In a four-roll wire feeder, the welding wire crosses 60 mm between the rear and front pairs of rolls. Halfway it needs support, or it may buckle when the front pair resists.

Datum: the milled face of the feeder's body, at the midpoint between the pairs.
- Body: an 8 mm H7 hole, 13 mm long, square to the face.
- Wire: 1.2 mm steel with a thin copper coat, running parallel to the face, 19 mm in front of it and across the hole's axis.
- Each pair pushes with up to 75 N, and briefly 150 N.
- The rolls' teeth come no nearer than 17 mm to the hole's axis, and those of the pinion that drives the lower rolls no nearer than 12 mm.
- Wire runs at up to 22 m/min and must not be scored. New wire is threaded by hand.
- One per feeder, 400 a year.

Treated as a pinned strut, 60 mm of 1.2 mm wire buckles at about 56 N, which is less than one pair can push. A post 10 mm thick in the middle, whose cross hole widens over the last 1.4 mm at each end, leaves 26.4 mm free on each side, and the limit rises to π² × 200,000 × 0.102 / 26.4² ≈ 290 N.

The wire passes through a 2.5 mm cross hole, wide enough to thread by hand. Brass C360 is softer than the wire, so the guide wears and the wire stays smooth. It also turns and drills easily. Square edges at the hole's mouths could shave the wire's copper coat and catch its end during threading. Each mouth therefore has a 90° countersink, 4.5 mm wide and 1 mm deep, and the edge where it meets the bore, on which the wire rubs, is rounded to a radius of 1 mm and polished.

A shank of 8.03 mm is pressed 11 mm into the body. The shoulder above it stops on the milled face and puts the cross hole at 19 mm. Only its direction remains to be set, with a gauge wire during pressing. The post stands 45 mm out in all and has a chamfered end.

CAD program (build123d, mm):

```python
"""Centre guide. It is pressed in with its cross hole lined up on a gauge wire."""

import math
from collections import namedtuple
from build123d import *

LEAD_IN = 0.5
FLARE = 1  # depth of the countersink at each end of a flared hole, and the radius on which it runs into the bore
PITCH = {3: 0.5, 4: 0.7, 5: 0.8, 6: 1, 8: 1.25, 10: 1.5, 16: 2}
Flat = namedtuple("Flat", "way level spots height")  # a milled face between two corners, R10
Seat = namedtuple("Seat", "way level spots d height cored fit", defaults=(0, False))  # a round recess, from its floor
Holes = namedtuple("Holes", "way level spots d depth kind", defaults=("drill",))  # drill, flare, tap or ream, from the mouth
Slot = namedtuple("Slot", "way level spots d height")  # a straight cut between two spots, from its floor
FLAT_CORNER = 10


def seat(way, level, spot=(0, 0)):
    """The place at a spot of a face, with its z along way."""
    axis, sign = "XYZ".index(way[1]), int(way[0] + "1")
    origin = [*spot[:axis], level, *spot[axis:]]
    return Location(Plane(origin, (0, 1, 0) if axis == 0 else (1, 0, 0), [sign * (k == axis) for k in range(3)]))


def box(u0, v0, u1, v1, r):
    return [(u0, v0, r), (u1, v0, r), (u1, v1, r), (u0, v1, r)]


def outline(corners, inset=0):
    """The face inside corners (u, v, radius), which run anticlockwise, less an inset all round."""
    bends = []
    for before, (u, v, r), after in zip([corners[-1], *corners], corners, [*corners[1:], corners[0]]):
        here = Vector(u, v)
        a, b = (here - Vector(before[:2])).normalized(), (Vector(after[:2]) - here).normalized()
        turn = math.atan2(a.cross(b).Z, a.dot(b))
        side, inward = math.copysign(1, turn), Vector(-a.Y - b.Y, a.X + b.X).normalized()
        here += inward * (inset / math.cos(turn / 2))
        r = max(r - side * inset, 1) if r else 0
        run = r * abs(math.tan(turn / 2))
        bends.append((here - a * run, here + inward * (side * r * (1 / math.cos(turn / 2) - 1)), here + b * run))
    edges = []
    for bend, following in zip(bends, [*bends[1:], bends[0]]):
        if (bend[0] - bend[2]).length > 1e-6:
            edges.append(Edge.make_three_point_arc(*bend))
        if (following[0] - bend[2]).length > 1e-6:
            edges.append(Edge.make_line(bend[2], following[0]))
    return Face(Wire(edges))


def prism(plane, corners, length, inset=0):
    return Solid.extrude(plane * outline(corners, inset), plane.z_dir * length)


def turned(profile, at=Location()):
    """A body of revolution about the z of a place, from corners (r, z) or (r, z, radius), anticlockwise."""
    return at * Solid.revolve(Plane.XZ * outline([(*p, 0)[:3] for p in profile]), 360, Axis.Z)


def machine(features, frame=Location()):
    """Cuts the features from the part that is being built."""
    for f in features:
        if isinstance(f, Flat):
            at = seat(f.way, f.level)
            a, b = (Plane(at).to_local_coords(seat(f.way, f.level, s).position) for s in f.spots)
            cutters = [prism(Plane(at), box(min(a.X, b.X), min(a.Y, b.Y), max(a.X, b.X), max(a.Y, b.Y), FLAT_CORNER), f.height)]
        elif isinstance(f, Slot):
            a, b = (seat(f.way, f.level, s).position for s in f.spots)
            cutters = [prism(Plane(a, b - a, Plane(seat(f.way, 0)).z_dir), box(-f.d / 2, -f.d / 2, (b - a).length + f.d / 2, f.d / 2, f.d / 2), f.height)]
        else:
            r = f.d / 2
            if isinstance(f, Seat):
                mouth = [(r, f.height - LEAD_IN), (r + LEAD_IN, f.height)] if f.fit else [(r, f.height)]
                profile = [(0, 0), (r, 0), *mouth, (0, f.height)]
            elif f.kind == "flare":  # right through; the cutter stands out 1 at both ends
                wide = r + FLARE + 1
                profile = [(0, -f.depth - 1), (wide, -f.depth - 1), (r, FLARE - f.depth, FLARE), (r, -FLARE, FLARE), (wide, 1), (0, 1)]
            elif f.kind == "tap":
                core, floor = r - PITCH[f.d] / 2, -f.depth - 4 * PITCH[f.d]
                profile = [(0, floor), (core, floor), (core, -f.depth), (r, -f.depth), (r, 0), (0, 0)]
            else:
                profile = [(0, -f.depth), (r, -f.depth), (r, 0), (0, 0)]
            cutters = [turned(profile, seat(f.way, f.level, s)) for s in f.spots]
        add([frame * cutter for cutter in cutters], mode=Mode.SUBTRACT, clean=False)


Shoulder = namedtuple("Shoulder", "d length thread tip head high")  # ISO 7379


def lathed(piece):
    outside, bore = piece
    return turned([*outside, *reversed(bore)])


ROLL_Y = 4
PIVOT_SCREW = Shoulder(6, 30, 5, 9.5, 10, 4.5)
FEEDER_FACE = ROLL_Y + PIVOT_SCREW.length / 2
CENTRE_GUIDE = [(3.5, -11), (4.015, -10.5), (4.015, 0), (5, 0), (5, 44), (4, 45)], [(0, -11), (0, 45)]
CENTRE_GUIDE_HOLE = Holes("+X", 5, [(0, FEEDER_FACE)], 2.5, 10, "flare")  # its mouths are polished, for the wire rubs there

with BuildPart() as guide:
    add(lathed(CENTRE_GUIDE))
    machine([CENTRE_GUIDE_HOLE])

result = guide.part
```
